Two drone battery packs, side by side and together 129.5 mm wide, 190 mm long and 3.8 kg in mass, are strapped to a rigid tray, and this part cushions them from it. The tray has a window under the middle of each pack, 44 mm wide and 76 mm long. Measured from the packs' centre, the straps run up their sides 64.75 mm out, and near the front two screw heads stand 2.3 mm above the tray and reach to within 82.5 mm of the centre; the packs must never touch them, even in a 3 g landing. Packs are changed many times a day in damp conditions, and 150 of these parts are needed a year.

The screw heads decide both thickness and length. Foam 4 mm thick holds the packs 1.7 mm above them. The pad starts 79 mm in front of the centre, 3.5 mm short of the heads, and runs back to the packs' rear end at 95 mm, so it is 174 mm long.

Its width of 126.5 mm supports nearly the full width of both packs and leaves 1.5 mm to the straps on each side, so they do not rub its edges. The corners are rounded at 6 mm.

In a 3 g landing the packs press with 3.8 × 9.81 × 3 = 112 N. The tray's windows leave 126.5 × 174 − 2 × 44 × 76 = 15,300 mm² of the pad backed, so that is about 7.3 kPa on average. The middle of this area lies 11.5 mm behind the packs' centre, which raises the pressure to nearly 10 kPa at the front edge, next to the screw heads.

A soft foam will not do: it can lose 40% of its thickness at 5 kPa or less, and the packs meet the heads at 1.7 / 4 = 42%. The pad needs a firm closed-cell foam that takes at least 35 kPa at 25% compression. It then gives less than 1 mm in the landing, keeps over 0.7 mm above the heads and does not soak up water. The straps press on it too, so the gap left under load should be measured with them pulled tight.

One sheet under both packs is simpler to place than two. Laser cutting needs no die at this number.

CAD program (build123d, mm):

```python
"""Battery pad. The origin is the middle of its underside, 8 mm behind the packs' centre; +Y points to the rear."""

from build123d import *

WINDOW_ROUND = 6
PACK = (64.5, 190, 76)
PACK_X = 32.5
PAD_T = 4
STRAP_T = 1
CATCH_Y = -86
CATCH_HEAD = (7, 1.8)
STRAP_X = PACK_X + PACK[0] / 2 + STRAP_T / 2
PAD_FROM, PAD_TO = CATCH_Y + CATCH_HEAD[0], PACK[1] / 2

with BuildPart() as pad:
    with BuildSketch():
        RectangleRounded(2 * STRAP_X - 4, PAD_TO - PAD_FROM, WINDOW_ROUND)
    extrude(amount=PAD_T)

result = pad.part
```
